A welding torch sits on a robot's tool flange, and the welding voltage, up to about 100 V, must not reach the arm. This ring goes between them. The flange has a 62 mm pilot, 3 mm high, on a 70 mm body with a 50 mm bore. In the pilot's face are eight M4 threads on a 56 mm circle and a 4 mm dowel, midway between two threads. The torch's metal mount is 70 mm across and has a 42 mm spigot 2 mm high, a flange 4 mm thick with four 4.5 mm holes on the same 56 mm circle, and a 4 mm dowel opposite the first, with one of the holes 22.5° anticlockwise from it as seen from the torch. Both dowels stand out 4 mm. The torch cable passes through the middle. The ring passes 12 N m and must keep the torch's angle. It works close to the arc. 3,000 a year.

No screw may touch both sides, so the eight places are shared out. Four screws hold the ring to the flange, with their heads sunk 9 mm deep. Between them, four M4 threads in the ring itself take the mount. The laminate is 14 mm thick, which leaves 5 mm of air between a sunk head and the mount's flange. The mount's threads stop short of the flange.

Phenolic laminate insulates, stands heat and takes a thread. It is turned from 20 mm plate, then drilled and tapped, so that the holes cross the layers. In wound tube they would run between the layers, and the screws could split it.

A 2.5 mm rim fits over the flange's pilot and a 42 mm bore takes the mount's spigot, so the torch stays centred. Each dowel has its own blind hole, reamed to 4 H7. In a plainly drilled one, 0.1 mm of play would let the torch turn by 0.2°. Chamfers take about 1 mm of a dowel's 4 mm. If one pin took all 12 N m, it would press with 430 N on about 12 mm², or 36 MPa, which the laminate bears.

CAD program (CadQuery, mm):

```python
"""Insulator. Heights run from the robot's wrist axis toward the torch: the flange's pilot face is at z = 178, the mount's flange at z = 192."""

import math
import cadquery as cq

WRIST_LENGTH = 178
LEAD_IN = 0.5
PIN_D = 4  # dowels
PITCH = {4: 0.7}
CLEAR = {4: 4.5}


def polar(r, angle):
    return r * math.cos(math.radians(angle)), r * math.sin(math.radians(angle))


def circle_of(count, d, start=0):
    return [polar(d / 2, start + 360 * k / count) for k in range(count)]


FLANGE_PILOT_D, FLANGE_HOLES = 62, circle_of(8, 56)
FLANGE_PIN, MOUNT_PIN = polar(28, -67.5), polar(28, 112.5)
INSULATOR_D = 70
INSULATOR_T = 14


def pin_hole(body, depth, at, out):
    """A reamed hole with a lead-in, drilled deeper than it is reamed; out is the way its mouth looks."""
    plane = cq.Plane(origin=at, xDir=(1, 0, 0), normal=out)
    return (
        body.copyWorkplane(cq.Workplane(plane))
        .pushPoints([(0, 0)])
        .cboreHole(PIN_D - 0.3, PIN_D, depth, depth + 1.5)
        .edges(cq.selectors.NearestToPointSelector(at))
        .chamfer(LEAD_IN)
    )


MOUNT_X = WRIST_LENGTH + INSULATOR_T
PILOT_DEPTH = 2.5
BORE_D = 42

pilot = (
    cq.Workplane("XY", origin=(0, 0, WRIST_LENGTH - PILOT_DEPTH))
    .circle(FLANGE_PILOT_D / 2)
    .extrude(PILOT_DEPTH)
)

# The ring, with every outer corner chamfered: the bore, the rim, then the pilot's mouth
body = (
    cq.Workplane("XY", origin=(0, 0, WRIST_LENGTH - PILOT_DEPTH))
    .circle(INSULATOR_D / 2)
    .circle(BORE_D / 2)
    .extrude(INSULATOR_T + PILOT_DEPTH)
    .cut(pilot)
    .edges(cq.selectors.RadiusNthSelector(0))
    .chamfer(LEAD_IN)
    .edges(cq.selectors.RadiusNthSelector(-1))
    .chamfer(LEAD_IN)
    .faces("<Z")
    .edges(cq.selectors.RadiusNthSelector(0))
    .chamfer(LEAD_IN)
)

# Screw holes and seats
body = (
    body.faces(">Z")
    .workplane(origin=(0, 0, MOUNT_X))
    .pushPoints(FLANGE_HOLES[::2])
    .cboreHole(CLEAR[4], 8, 9, INSULATOR_T + 1)
)

# Mount threads
body = (
    body.faces(">Z")
    .workplane(origin=(0, 0, MOUNT_X))
    .pushPoints(FLANGE_HOLES[1::2])
    .cboreHole(4 - PITCH[4], 4, 9.5, 9.5 + 3 * PITCH[4])
)

# Mount pin hole and flange pin hole
body = pin_hole(body, 5, (*MOUNT_PIN, MOUNT_X), (0, 0, 1))
body = pin_hole(body, 5, (*FLANGE_PIN, WRIST_LENGTH), (0, 0, -1))

result = body
```
